Inside the rubber neck of an air spring, under a vibration isolation table, a fixed post must end the neck's sideways shear after 3 mm and lead dry air from the piston above to a tank below. Heights count from the top of the steel base, which has a 16 mm hole, 10 mm deep, opening into an air recess; the neck's steel foot plate, with a 20 mm bore, stands from 0 to 8 mm and has to be centred, the rubber with the same bore reaches 32 mm, and the piston's 20 mm well runs on to 41 mm, where an 8 mm airway begins. Allow 400 N sideways from the piston on one post, as when the table is pushed along, in a room at 5 to 40 °C; the yearly need is 600.

Three diameters do three jobs, so this is a turned part, in stainless 303, passivated.

- **Shank, 15.95 mm:** it fills the base's hole with 0.05 mm of play for retaining compound and ends flush with the recess, so it doesn't block the air.
- **Collar, 19.9 x 8 mm:** it stands on the base and centres the foot plate.
- **Post, 14 mm:** in a 20 mm well this leaves the 3 mm of sway all round. It rises to 36 mm, which is 4 mm into the well, and leaves 5 mm above it for the air.

The bore is 8 mm, like the piston's airway. With 400 N at most 27 mm above the collar, the tube of 14 and 8 mm sees 400 x 27/241 = 45 MPa. A 2 mm radius eases that root, and a 1 mm radius on the upper rim keeps a sharp edge off the piston's well.

CAD program (CadQuery, mm):

```python
"""Sway post. Set into the base with retaining compound. Its collar centres the mount, and its bore leads the air from the piston to the tank."""

import cadquery as cq

FIT, SLIP = 0.05, 0.1  # play of a close and of an easy fit, taken off the shaft
EDGE = 0.5
FINE_EDGE = 0.3
BASE_T = 12
BASE_RECESS = 2
MOUNT_PLATE_T = 8
SHIM_T = 1
LAYERS, LAYER_T = 5, 4  # the neck's rubber layers, with a steel shim between each two
STACK_H = LAYERS * LAYER_T + (LAYERS - 1) * SHIM_T
SHEAR = 3
POST_D = 14
POST_REACH = 4
MOUNT_BORE, POST_H = POST_D + 2 * SHEAR, MOUNT_PLATE_T + STACK_H + POST_REACH
PILOT_D = 16
AIRWAY_D = 8

shank, collar, r, foot = (PILOT_D - FIT) / 2, (MOUNT_BORE - SLIP) / 2, POST_D / 2, BASE_RECESS - BASE_T

# collar
post = (
    cq.Workplane("XY")
    .circle(collar)
    .extrude(MOUNT_PLATE_T)
    .faces("<Z").edges().chamfer(FINE_EDGE)
    .faces(">Z").edges().chamfer(EDGE)
)

# post, with a fillet at its root and its tip
root = cq.selectors.BoxSelector(
    (-r - 1, -r - 1, MOUNT_PLATE_T - 0.1), (r + 1, r + 1, MOUNT_PLATE_T + 0.1), boundingbox=True
)
post = (
    post.union(cq.Workplane("XY", origin=(0, 0, MOUNT_PLATE_T)).circle(r).extrude(POST_H - MOUNT_PLATE_T))
    .edges(root).fillet(2)
    .faces(">Z").edges().fillet(1)
)

# shank
post = (
    post.union(cq.Workplane("XY").circle(shank).extrude(foot))
    .faces("<Z").edges().chamfer(EDGE)
)

# airway
post = (
    post.cut(cq.Workplane("XY", origin=(0, 0, foot)).circle(AIRWAY_D / 2).extrude(POST_H - foot))
    .faces("<Z or >Z").edges(cq.selectors.RadiusNthSelector(0)).chamfer(EDGE)
)

result = post
```
